Each leg of a robot-held wire cutter stands on a plate between the two flanks of a beam. Datum: the middle of the leg's foot, on the face that it stands on; x outward along the beam, y across, in mm.
- Flanks: inner faces at y ±46. Their M5 × 16 screws pass 6 mm of flank at x −40, 18 and 52, 6 below the datum face.
- Leg: 12 thick, 84 wide, with a rib behind it from x 6 to 66. M6 screws from below at (0, ±34) and (50, 0).
- Two 6 mm dowels stand out of the leg at (0, ±20); their distance scatters by ±0.08.
- A 3.5 mm lead and a 4 mm hose pass at (20, ±18).
- The wire pulls inward with 47 N, 949 above the face. The swinging leg adds 37 N m.
- 3,000 needed a year.

The flank screws enter the plate's edges 6 mm below its face. A 12 mm plate puts them in the middle, with 3.5 mm of metal on each side of an M5 and 10 mm of thread in use. It is laser-cut from 6061-T6 and then drilled.

Wire and swing tip the leg inward with 47 × 0.949 + 37 = 82 N m. The leg pivots on its inner edge at x −6, so the screw under the rib, 56 mm away, pulls with 82/0.056 = 1.5 kN even if it works alone. That is easy for an M6. The plate is 120 mm long, enough to bear the leg's foot and the whole rib.

One dowel enters a reamed hole of 6.02 mm. The other enters a milled slot of the same width, 8 mm long and pointing at the first, so the scatter can't jam the leg and its angle still holds. Two 16 mm holes let lead and hose through.

The part in build123d (millimetres):

```python
"""Corner plate. Its z counts from the underside: the leg stands on the face at z = 12."""

import math
from functools import cache
from typing import NamedTuple
from build123d import *

class Bore(NamedTuple):
    """A drilled hole. place: its mouth, z out of the metal. thread: the tapped depth."""
    place: Location
    d: float
    depth: float
    thread: float = 0
    pitch: float = 0
    flat: bool = False
    reamed: bool = False


class Pad(NamedTuple):
    """A rectangular milled face. place: the middle of its floor. rim: only so wide a border is metal."""
    place: Location
    length: float
    width: float
    height: float
    rim: float = 0
    corner: float = 10.5


class Slot(NamedTuple):
    """A milled slot whose flanks guide a dowel. place: its mouth, z out of the metal, x along it."""
    place: Location
    length: float
    width: float
    depth: float


class Screws(NamedTuple):
    """A set of ISO 4762 screws of class 12.9, with thread locker. seats: under each head, in its link's frame. grip: from there to the thread."""
    body: str
    link: Location
    d: float
    length: float
    grip: float
    seats: list

    def through(self, sink=0):
        sinks = [Bore(s * Pos(0, 0, sink), HEAD[self.d] + 2, sink, flat=True) for s in self.seats if sink]
        return sinks + [Bore(s, CLEARANCE[self.d], self.grip + 1) for s in self.seats]

    def tapped(self, thread=0):
        return [tapped(s * Pos(0, 0, -self.grip), self.d, thread or self.length - self.grip + 2 * PITCH[self.d]) for s in self.seats]


PITCH = {3: 0.5, 4: 0.7, 5: 0.8, 6: 1, 8: 1.25, 10: 1.5, 12: 1.75, 16: 2}  # ISO 261, coarse
HEAD = {3: 5.5, 4: 7, 5: 8.5, 6: 10, 8: 13, 10: 16, 12: 18, 16: 24}  # ISO 4762
CLEARANCE = {3: 3.4, 4: 4.5, 5: 5.5, 6: 6.6, 8: 9, 10: 11, 12: 13.5, 16: 17.5}  # ISO 273, medium
UP, DOWN = Location(), Rot(180, 0, 0)
FRONT = Plane.YZ.location
NEAR = Rot(90, 0, 0)


def grid_of(place, xs, ys):
    return [place * Pos(x, y) for x in xs for y in ys]


def tapped(place, d, thread, pitch=0, depth=0):
    pitch = pitch or PITCH[d]
    return Bore(place, d, depth or thread + 3 * pitch, thread, pitch)


def dowel_slot(place, centre, d=8):
    """For a dowel that only clocks its joint: it points at the pilot or dowel that centres it, and takes up the scatter of their distance."""
    x, y, _ = (place.inverse() * centre).position
    return Slot(place * Rot(0, 0, math.degrees(math.atan2(y, x))), d + 2 * DOWEL_FLOAT, d + DOWEL_PLAY, DOWEL_LENGTH / 2 + 1)


def within(place, holes):
    """Holes of a link's frame, as the piece that lies at place has them."""
    return [h._replace(place=place.inverse() * h.place) for h in holes]


def corners(x0, x1, y0, y1, r):
    return [(x0 + r, y0 + r, r), (x1 - r, y0 + r, r), (x1 - r, y1 - r, r), (x0 + r, y1 - r, r)]


SHOULDER_X, SHOULDER_Z = 175, 495
ARM_LENGTH, ELBOW_RISE, FOREARM_LENGTH, FLANGE_X = 900, 175, 960, 135
POSE = (128, 6, 12, -57.5, 66.5, 140)
SHOULDER = Pos(SHOULDER_X, 0, SHOULDER_Z)
ARM = SHOULDER * Rot(0, POSE[1], 0)
ARM_HEAD = Pos(0, 0, ARM_LENGTH)
ELBOW = ARM * ARM_HEAD * Rot(0, POSE[2], 0) * Pos(0, 0, ELBOW_RISE)
FOREARM = ELBOW * Rot(POSE[3], 0, 0)
WRIST = FOREARM * Pos(FOREARM_LENGTH, 0, 0)
TILT = WRIST * Rot(0, POSE[4], 0)
SPINDLE = TILT * FRONT * Rot(0, 0, POSE[5] - 90)
TOOL = SPINDLE * Pos(0, 0, FLANGE_X)
LEAD_IN = 0.8
DOWEL_LENGTH = 24
DOWEL_PLAY, DOWEL_FLOAT = 0.02, 1  # in a slip hole or across a slot; each way along a slot
BEAM_Z = 230
CORNER_Z = 328
PLATE, SIDE_PLATE, BEAM_HALF, LEG_X = 12, 6, 46, 620
SIDES_AT = [Rot(0, 0, a) * Pos(0, -BEAM_HALF, BEAM_Z) * NEAR for a in (0, 180)]
CORNERS_AT = [Rot(0, 0, a) * Pos(LEG_X, 0, CORNER_Z) for a in (0, 180)]
LEG_DOWELS = [p for at in CORNERS_AT for p in grid_of(at * Pos(0, 0, PLATE), [0], (-20, 20))]


def both_ends(seats):
    return [Rot(0, 0, a) * s for a in (0, 180) for s in seats]


SIDE_FACE = SIDES_AT[0] * Pos(0, 0, SIDE_PLATE)
CORNER_SCREWS = Screws("tool", TOOL, 5, 16, SIDE_PLATE, both_ends(grid_of(SIDE_FACE, [s * (LEG_X + x) for s in (-1, 1) for x in (-40, 18, 52)], [CORNER_Z - BEAM_Z + PLATE / 2])))
LEG_SCREWS = Screws("tool", TOOL, 6, 25, PLATE, [at * Pos(*p) * DOWN for at in CORNERS_AT for p in ((0, -34), (0, 34), (50, 0))])


def belt(circles, inset=0):
    """The outline that a belt takes round circles (x, y, radius), anticlockwise; a negative radius presses it in."""
    rings, runs = [(Vector(x, y), r - inset) for x, y, r in circles], []
    for (a, ra), (b, rb) in zip(rings, rings[1:] + rings[:1]):
        out = (b - a).normalized().rotate(Axis.Z, -math.degrees(math.acos((ra - rb) / (b - a).length)))
        runs.append((a + out * ra, b + out * rb))
    with BuildSketch() as shape:
        with BuildLine():
            for (start, end), (following, _) in zip(runs, runs[1:] + runs[:1]):
                Line(start, end)
                if (following - end).length > 1e-6:
                    TangentArc(end, following, tangent=end - start)
        make_face()
    return shape.sketch


def outline(points):
    """A polygon; a third number rounds that corner."""
    with BuildSketch() as shape:
        with BuildLine():
            Polyline(*[p[:2] for p in points], close=True)
        make_face()
        for x, y, r in (p for p in points if len(p) > 2):
            fillet(shape.vertices().sort_by_distance((x, y, 0))[0], r)
    return shape.sketch


def spun(points):
    """The solid that an outline (radius, z, round) sweeps about z."""
    with BuildPart() as solid:
        revolve(Plane.XZ * outline(points), Axis.Z)
    return solid.part


def chamfered(profile):
    """A lathe profile (diameter, z, chamfer) as plain (radius, z) points."""
    points, out = [Vector(p[0] / 2, p[1]) for p in profile], []
    for k, (p, row) in enumerate(zip(points, profile)):
        out += [p + (points[(k + way) % len(points)] - p).normalized() * row[2] for way in (-1, 1)] if len(row) > 2 else [p]
    return [(p.X, p.Y) for p in out]


def turned(profile):
    return spun(chamfered(profile))


def prism(shape, z0, z1):
    with BuildPart() as solid:
        extrude(Pos(0, 0, z0) * shape, z1 - z0, dir=(0, 0, 1))
    return solid.part


def tap_drill(hole):
    return round(hole.d - hole.pitch + 0.01, 1)


@cache
def drill_shape(d, depth, thread, core, flat):
    steps = [(d, -thread), (core, -thread)] if thread else []
    return turned([(0, 0), (d, 0), *steps, (core, -depth), (0, -depth - (0 if flat else 0.3 * core))])


def drill(holes):
    add([h.place * drill_shape(h.d, h.depth, h.thread, tap_drill(h) if h.thread else h.d, h.flat) for h in holes], mode=Mode.SUBTRACT)


def mill(cuts):
    for cut in cuts:
        if isinstance(cut, Pad):
            shape = prism(belt(corners(-cut.length / 2, cut.length / 2, -cut.width / 2, cut.width / 2, cut.corner)), 0, cut.height)
        elif isinstance(cut, Slot):
            shape = prism(belt([(s * (cut.length - cut.width) / 2, 0, cut.width / 2) for s in (-1, 1)]), -cut.depth, 0)
        else:
            mouth = [(cut.d, cut.height - LEAD_IN), (cut.d + 2 * LEAD_IN, cut.height)] if cut.fit else [(cut.d, cut.height)]
            shape = turned([(cut.inner, 0), (cut.d, 0), *mouth, (cut.inner, cut.height)])
        add(cut.place * shape, mode=Mode.SUBTRACT)


def slip_hole(pair, side=UP, d=8):
    """Reamed through a plate, to slide over the first of two dowels."""
    return [Bore(pair[0] * side, d + DOWEL_PLAY, PLATE + 2, reamed=True)]


def slip_slot(pair, side=UP, d=8):
    """Milled through a plate, to slide over the second."""
    return [dowel_slot(pair[1] * side, pair[0], d)]


def near(place, holes, reach):
    return [h for h in within(place, holes) if h.place.position.length < reach]


CORNER_PLATE_HOLES = near(CORNERS_AT[0], CORNER_SCREWS.tapped() + LEG_SCREWS.through() + slip_hole(LEG_DOWELS, d=6), 120)
CORNER_PLATE_SLOTS = within(CORNERS_AT[0], slip_slot(LEG_DOWELS, d=6))


def corner_plate_blank():
    with BuildSketch() as blank:
        add(belt(corners(-52, 68, -BEAM_HALF, BEAM_HALF, 2)))
        with Locations((20, -18), (20, 18)):
            Circle(8, mode=Mode.SUBTRACT)
    return blank.sketch


blank = corner_plate_blank()
thickness = PLATE
holes = CORNER_PLATE_HOLES
slots = CORNER_PLATE_SLOTS

with BuildPart() as piece:
    extrude(blank, thickness, dir=(0, 0, 1))
    mill(slots)
    if holes:
        drill(holes)

result = piece.part
```
